- The upright between the two doors of an outdoor cabinet. Both doors seal and lock against it.
- Datum: the cabinet's front plane and its centre line. The sill below and the lintel above are 1,152 mm apart.
- Door gaskets press on the front plane from 21 to 39 mm either side of the centre line. That face must be flat and unbroken there.
- At mid-height each door's lock tongue hooks behind the part, 20 mm behind the front plane. It reaches in to 27 mm from the centre line and pulls forward with about 100 N.
- Two padlock brackets are fixed on the centre line with M8 bolts, 184 and 949 mm above the sill.
- IP54; 200 a year.

The gaskets want a flat face and the tongues want an edge 20 mm further back. A channel gives both: 90 mm across the front, with flanges 20 mm deep turned into the cabinet. I bend it from 3 mm DC01, weld it to sill and lintel, and powder coat it with the cabinet.

The width follows from the gaskets. With an inside bend radius of 3 mm the front is flat out to 45 - 6 = 39 mm, just where the gasket ends. The tongues overlap the flanges by 18 mm.

The flanges also stiffen it: about 10,000 mm⁴ against 200 for a flat strip. Under 200 N at mid-height it would bow 3 mm if its ends were hinged, and the welds hold it better than that. The only holes are two of 9 mm for the padlock brackets, on the centre line and clear of both gaskets. There they lie outside the seals, where rain gets in between the doors, and a bare bolt would not keep them to IP54: water would creep past its thread and the 0.5 mm gap round its shank. So each M8 bolt goes in from inside the cabinet, with a rubber-bonded sealing washer under its head that closes both ways in. The washers go on the cabinet's parts list with the bolts.

CAD program (FreeCAD, mm):

```python
"""Mullion."""

import FreeCAD as App
import Part
from FreeCAD import Vector

CAB_Z0 = 990
CAB_Z1 = 2215
CAB_T = 3
CEILING = CAB_Z1 - CAB_T
SILL = 35
MULLION_HALF = 45
MULLION_D = 20
DOOR_Z0 = 996
DOOR_Z1 = 2202
DOOR_Z = (DOOR_Z0 + DOOR_Z1) / 2
HASP_ZS = (DOOR_Z - 390, DOOR_Z + 375)
LENGTH = CEILING - CAB_Z0 - 2 * SILL


def rounded_block(half, y0, y1, r):
    """An upright block from y0 to y1, its two vertical edges at y0 rounded to r."""
    block = Part.makeBox(2 * half, y1 - y0, LENGTH, Vector(-half, y0, 0))
    edges = [e for e in block.Edges
             if abs(e.CenterOfMass.y - y0) < 1e-6 and abs(e.CenterOfMass.z - LENGTH / 2) < 1e-6]
    return block.makeFillet(r, edges)


outside = rounded_block(MULLION_HALF, 0, MULLION_D, 2 * CAB_T)
inside = rounded_block(MULLION_HALF - CAB_T, CAB_T, MULLION_D + 10, CAB_T)
piece = outside.cut(inside)

for z in HASP_ZS:  # each bolt goes in from inside, with a sealing washer under its head
    piece = piece.cut(Part.makeCylinder(9 / 2, CAB_T + 2, Vector(0, -1, z - CAB_Z0 - SILL), Vector(0, 1, 0)))

result = piece.removeSplitter()
Part.show(result)
```
